- Takes 3.5 W from a plugged optical module through a window in its cage's roof. 20,000 a year.
- Datum: x from the window's front edge, y from its middle, z from the roof's top face.
- Window 13.2 wide, with a 10 wide stop tab at x 30.4. The module slides in from the front, its top at z -0.55, at most -0.25, and must lift the sink itself.
- A clip presses at z 1.0 with four leaves, 2.2 wide, at y ±4.25, reaching in 8.2 from cross bars at x -2.35 and 40.75. Its two lengthwise straps, 1.4 wide, run at y ±6.375, underside z 1.7.
- Four light-pipe bars, 1.5 square, pass at y ±2.125 and ±6.375, underside z 2.45, with 1 mm cross ties at x 38.8, y 0 and x 34.8, y ±4.25.
- Nothing above z 4.92, even lifted. Air flows lengthwise from the rear. It enters the card at 45 °C and, warmed by the controller and its regulator, reaches this sink at about 56 °C.

Everything above the roof runs lengthwise, so the sink starts as an extrusion: 6063 aluminium with five ribs, sawn to 42.8 mm. Cross slots of 2 mm then leave 16 rows of pins, 0.8 mm thick, and it is anodised black.

The shoe below is 13 mm wide and reaches to z -0.95, so a seated module lifts it 0.4 mm. Its 30 degree ramp tops out at z -0.1, above the highest module edge, so the module always meets the slope.

The pins end at z 4.05. The greatest lift is 0.7 mm, where the outer grooves' floors meet the clip's straps, and that brings the pins to 4.75, inside the limit. The inner grooves stop at 1.55, which still leaves 0.2 mm under the light pipe at full lift.

At each end, two bays 3 mm wide and three rows long clear the clip's leaves. One cross tie falls in a slot between rows, the other two in the rear bays.

CAD program (CadQuery, mm):

```python
"""Port heat sink.

The brief's datum lies at x 13.2 (the window's front edge), y 0, z 9.55 (the roof's top face).
"""

from math import radians, tan
import cadquery as cq

BORE_H = 8.8
CAGE_T = 0.25
CAGE_LIFT = 0.25
MOUTH_X = -4.4
FLOOR_Z = CAGE_LIFT + CAGE_T / 2
ROOF_Z = FLOOR_Z + BORE_H + CAGE_T
CAGE_TOP = ROOF_Z + CAGE_T / 2
STOP_X = MOUTH_X + 48
WINDOW_X0 = 13.2
WINDOW_W = 13.2
RIDER_X = 32.4
RIDER_W = 18.6
RIDER_BASE = CAGE_TOP + 1
RIDER_TOP = 13.6
ROWS, ROW_PITCH, ROW_SLOT = 16, 2.8, 2
RIDER_L = ROWS * ROW_PITCH - ROW_SLOT
GROOVE_W, GROOVE_Z = 1.9, 11.1
SHOE_X0, SHOE_X1, SHOE_W, SHOE_Z, RAMP, RAMP_H = WINDOW_X0 + 0.4, STOP_X - 0.1, WINDOW_W - 0.2, CAGE_TOP - 0.95, 30, 0.85
LEAF_PITCH = 8.5
LEAF_BAY = 3
LEAF_ROWS = 3
PIPES = 4
PIPE_PITCH = 4.25
PIPE_YS = [(k - (PIPES - 1) / 2) * PIPE_PITCH for k in range(PIPES)]

# five ribs with grooves for the light pipe
sink = cq.Workplane("XY", origin=(RIDER_X, 0, CAGE_TOP)).box(
    RIDER_L, RIDER_W, RIDER_TOP - CAGE_TOP, centered=(True, True, False)
)
for y, floor in zip(PIPE_YS, (RIDER_BASE, GROOVE_Z, GROOVE_Z, RIDER_BASE)):  # the outer grooves take the clip's straps too
    groove = (
        cq.Workplane("XY", origin=(RIDER_X, y, floor))
        .box(RIDER_L, GROOVE_W, RIDER_TOP + 1 - floor, centered=(True, True, False))
        .edges("|X")
        .edges("<Z")
        .fillet(0.25)
    )
    sink = sink.cut(groove)

# slots between the rows, and bays for the leaves
base = cq.Workplane("XY", origin=(RIDER_X, 0, RIDER_BASE))
slots = (
    base.rarray(ROW_PITCH, 1, ROWS - 1, 1)
    .rect(ROW_SLOT, RIDER_W)
    .extrude(RIDER_TOP - RIDER_BASE)
)
bays = (
    base.rarray(RIDER_L - LEAF_ROWS * ROW_PITCH, LEAF_PITCH, 2, 2)
    .rect(LEAF_ROWS * ROW_PITCH, LEAF_BAY)
    .extrude(RIDER_TOP - RIDER_BASE)
)
sink = sink.cut(slots.union(bays))

# the shoe that rides on the module
ramp_x = SHOE_X0 + RAMP_H / tan(radians(RAMP))
shoe = (
    cq.Workplane("XZ")
    .polyline([
        (ramp_x, SHOE_Z),
        (SHOE_X1, SHOE_Z),
        (SHOE_X1, CAGE_TOP),
        (SHOE_X0, CAGE_TOP),
        (SHOE_X0, SHOE_Z + RAMP_H),
    ])
    .close()
    .extrude(SHOE_W / 2, both=True)
)

result = sink.union(shoe)
```
